The lid over a pool cleaner's turbine must stay shut when the head hangs from its hose, which pulls the lid up with 48 N at the front. One finger, pressing down from the front, should open it.

Datum: centre of the head, floor z 0, front towards −y. The pivot is a 4 mm pin at y −65, z 119, held in lugs whose inner faces stand at x ±18.4. The floor below lies at z 114.5. A spring 7 mm across stands on it at y −76 and pushes up with 4 N when its top is at z 135.

On the lid are three ribs, 2.1 mm wide at the top, at x −11.5, 0 and 11.5. Their tops start at y −62, z 138 and fall by 13° towards the rear. The front cover leaves a gap 38 mm wide above z 122.6. Under the gap its outside is scooped back, to y −88 at the gap's edge and y −91 at z 120, so that the button can dip in front of it. Sun, sand, pool water; 100,000 a year.

A pull of 48 N must not turn the latch. The ribs' tops stand square to the line from the pivot, so I give the hook's underside the same slope. The force then runs through the pin, and the 4 N spring only has to keep the latch in place.

The hook covers about 3.2 mm of each rib. Over three ribs that is 20 mm² and 2.4 MPa. It sits about 19 mm above the pivot, so a swing of 12° moves it 4 mm and frees the lid.

The button reaches forward to y −94, some 29 mm ahead of the pivot, and a finger needs only a few newtons. Two legs, 3.6 mm thick at the top and 3.1 mm at the pin, run down to the pin. Their feet are shaped as toe and heel, which meet the floor and stop the swing both ways.

Moulded in acetal it slides on pin and ribs without grease. A small stud centres the spring.

CAD program (CadQuery, mm):

```python
"""Latch."""

from math import radians, tan
import cadquery as cq

WALL = 2.5
DRAFT, RIB_DRAFT = 1, 0.6
PIVOT_PLAY = 0.3
SHAFT_Z = 112  # height of the turbine's axis
LATCH_Y = -65
LATCH_Z = 119
LATCH_PIN_D = 4
LATCH_HALF = 18
JOINT_Z = SHAFT_Z + WALL
CATCH_Y, CATCH_Z, LATCH_SPRING_Y, LATCH_SPRING_TOP = -62, 138, -76, 135
CATCH_RAKE = tan(radians(13))
LATCH_TOP = [(-93.8, 129), (-84, 139.5), (-75, 143.5), (-73.5, 141), (CATCH_Y - 0.2, 141), (CATCH_Y + 3.2, CATCH_Z + 0.2)]  # button and loop
LATCH_UNDERSIDE = [(CATCH_Y + 3.2, CATCH_Z + 0.1 - 3.5 * CATCH_RAKE), (CATCH_Y - 0.3, CATCH_Z + 0.1), (-75.5, CATCH_Z + 0.1), (-77, 139.2),
    (-82.5, 136.6), (-94, 125.8)]


def block(x0, x1, y0, y1, start, end, draft=DRAFT):
    """A rectangular block from height start to end; it narrows on the way by draft."""
    inset = 2 * abs(end - start) * tan(radians(draft))
    return (
        cq.Workplane("XY", origin=((x0 + x1) / 2, (y0 + y1) / 2, start))
        .rect(x1 - x0, y1 - y0)
        .workplane(offset=end - start)
        .rect(x1 - x0 - inset, y1 - y0 - inset)
        .loft(ruled=True)
    )


def turned(points, centre=(0, 0)):
    """An outline of (radius, height) revolved about the vertical through centre."""
    return cq.Workplane("XZ", origin=(*centre, 0)).polyline(points).close().revolve(360, (0, 0), (0, 1))


def peg(diameter, start, end, centre=(0, 0), draft=DRAFT):
    """A round boss or hole from start to end; it narrows on the way by draft."""
    return turned([(0, start), (diameter / 2, start), (diameter / 2 - abs(end - start) * tan(radians(draft)), end), (0, end)], centre)


half = LATCH_HALF
sole = [(LATCH_Y - 9, JOINT_Z + 1.85), (LATCH_Y, JOINT_Z + 0.4), (LATCH_Y + 5, JOINT_Z + 0.05)]  # toe and heel are its stops
leg = [*sole, (LATCH_Y + 5.4, CATCH_Z + 0.4), (-76, CATCH_Z + 2), (-82, CATCH_Z), (-87, 133.5), (LATCH_Y - 9.3, 125)]

latch = (
    cq.Workplane("YZ")
    .workplane(offset=-half)
    .polyline(LATCH_TOP + LATCH_UNDERSIDE)
    .close()
    .extrude(2 * half)
    .edges(cq.selectors.NearestToPointSelector((0, -84, 139.5)))
    .fillet(30)
    .edges(cq.selectors.NearestToPointSelector((0, -82.5, 136.6)))
    .fillet(16)
)
latch = latch.cut(block(-half + 4.5, half - 4.5, -72.5, CATCH_Y - 1, 145, 135))

side_leg = (
    cq.Workplane("YZ")
    .workplane(offset=half - 4)
    .polyline(leg)
    .close()
    .extrude(5)
    .intersect(block(half - 3.6, half, -95, -55, CATCH_Z + 3, 110, RIB_DRAFT))
)
latch = latch.union(side_leg).union(side_leg.mirror("YZ"))

spring_seat = turned(
    [(0, LATCH_SPRING_TOP - 4), (2.2, LATCH_SPRING_TOP - 4), (2.6, LATCH_SPRING_TOP), (3.6, LATCH_SPRING_TOP), (3.7, CATCH_Z + 2),
        (0, CATCH_Z + 2)],
    (0, LATCH_SPRING_Y),
)
latch = latch.union(spring_seat)

latch_pin_hole = (
    cq.Workplane("YZ", origin=(-140, LATCH_Y, LATCH_Z))
    .circle((LATCH_PIN_D + PIVOT_PLAY) / 2)
    .extrude(280)
)
latch = latch.cut(latch_pin_hole).cut(peg(2.6, LATCH_SPRING_TOP - 5, CATCH_Z + 2, (0, LATCH_SPRING_Y)))

result = latch
```
